This deck carries the lower bearings of a helicopter's gearbox. Datum: the mast axis, x forward, z = 0 on the deck's top.

- Three vertical shafts stand at x = −97, 97 and 191, each in a 6001 bearing (12 × 28 × 8 mm) flush with the top. These distances set a gear mesh and a belt.
- At x = 0 the mast passes through; its gear hub, 28 mm across, dips 5 mm in.
- Frame plates stand 80 mm apart, with M4 screws at x = −90, −30, 40 and 160, 5 mm below the top.
- Six posts with 8 mm spigots, 2 mm long, stand at x = −113, 90 and 207, y ±30, drawn down by M5 screws.
- Below, a gear housing centres on the axis at x = −97 with a spigot of 22.96 mm, 1.5 mm long, and two M3 screws 18 mm fore and aft.
- A belt idler's M5 screw enters from below at x = 152, y = 24.
- Four loom clips take M3 screws at x = −60 and −18, y ±33.

Tooth forces reach 550 N. 100 a year.

Shaft spacing is what matters here, so the deck is one milled plate of 6061, with all three bearing seats bored in a single set-up. Plates with separate bearing blocks would add their own errors to the gear centres.

It is 340 mm long and fills the 80 mm between the frame plates. At 10 mm thick it takes an 8 mm seat and leaves a 2 mm ledge under each bearing. The 23 mm hole through that ledge has a second use: it centres the gear housing's spigot on the same axis as the bearing.

Post holes are tapped M5 with shallow 8 mm counterbores, so the spigots locate the posts and the screws only clamp. A window 148 by 52 mm clears mast and gear hub and saves weight; a smaller one lightens the front. Both stop short of the M4 side threads, which are 10 mm deep. Anodising protects the plate, with the three bearing seats masked: a film of 15 µm would close each by about 15 µm, from 27.985 to 27.970 mm, and N7 ends at 27.972.

The model, in CadQuery:

```python
"""Lower deck."""

import cadquery as cq

SIDES = (1, -1)

PITCH = {3: 0.5, 4: 0.7, 5: 0.8, 6: 1, 8: 1.25}  # ISO metric coarse
CLEAR = {3: 3.4, 4: 4.5, 5: 5.5, 6: 6.6}
BEARING = {"6001": (12, 28, 8)}  # bore, outside, width
SEAT = {size: outside - 0.015 for size, (_, outside, _) in BEARING.items()}  # N7, for a pressed ring
MODULE = 2
WHEEL_TEETH = 80
PINION_TEETH = 17
LAYSHAFT_X = MODULE * (WHEEL_TEETH + PINION_TEETH) / 2
BELT_CENTRES = 94
CRANK_X = LAYSHAFT_X + BELT_CENTRES
IDLER_AT = (CRANK_X - 41, 24)
IDLER_THROW = 2
LOWER_DECK_T = 10
SHAFT_X = (-LAYSHAFT_X, LAYSHAFT_X, CRANK_X)
POSTS = [(x, y) for x in (-113, 90, 207) for y in (-30, 30)]
DECK_SCREW_X = (-90, -30, 40, 160)
HOUSING_SCREWS = [(-LAYSHAFT_X + s * 18, 0) for s in SIDES]
SHAFT_HOLE = 23
GAP = 80
GROMMET_Y = 20
CLIP_FOOT = 13
DECK_CLIP_X = (-60, -18)
POST_SPIGOT = (8, 2)


def window(x0, x1, y0, y1, radius, depth):
    """A block below z = 0 with rounded upright corners."""
    return (
        cq.Workplane("XY")
        .moveTo((x0 + x1) / 2, (y0 + y1) / 2)
        .rect(x1 - x0, y1 - y0)
        .extrude(-depth)
        .edges("|Z")
        .fillet(radius)
    )


def tap(d, depth):
    """Blind tapped hole along -y: the thread, three pitches of core hole and the drill's point."""
    core, floor = d - PITCH[d], depth + 3 * PITCH[d]
    return (
        cq.Workplane("XY")
        .polyline([
            (0, -floor - 0.18 * core),
            (core / 2, -floor),
            (core / 2, -depth),
            (d / 2, -depth),
            (d / 2, 0),
            (0, 0),
        ])
        .close()
        .revolve(360, (0, 0), (0, 1))
    )


t = LOWER_DECK_T

# Bearing seats with a lead-in
deck = (
    window(-122, 218, -GAP / 2, GAP / 2, 5, t)
    .pushPoints([(x, 0) for x in SHAFT_X])
    .cboreHole(SHAFT_HOLE, SEAT["6001"], BEARING["6001"][2])
    .faces(">Z")
    .edges(cq.selectors.RadiusNthSelector(-1))
    .chamfer(0.5)
)

deck = (
    deck.cut(window(-72, 76, -26, 26, 10, t))
    .cut(window(118, 170, -26, 14, 10, t))
    .pushPoints(POSTS)
    .cboreHole(5, POST_SPIGOT[0], POST_SPIGOT[1] + 0.3)
    .pushPoints([(IDLER_AT[0] + IDLER_THROW, IDLER_AT[1])])
    .hole(5)
    .pushPoints(HOUSING_SCREWS)
    .hole(CLEAR[3])
    .pushPoints([(x, s * (GROMMET_Y + CLIP_FOOT)) for x in DECK_CLIP_X for s in SIDES])
    .hole(3)
)

screw = tap(4, 10)
for s in SIDES:
    hole = screw if s > 0 else screw.rotate((0, 0, 0), (0, 0, 1), 180)
    for x in DECK_SCREW_X:
        deck = deck.cut(hole.translate((x, s * GAP / 2, -t / 2)))

result = deck
```
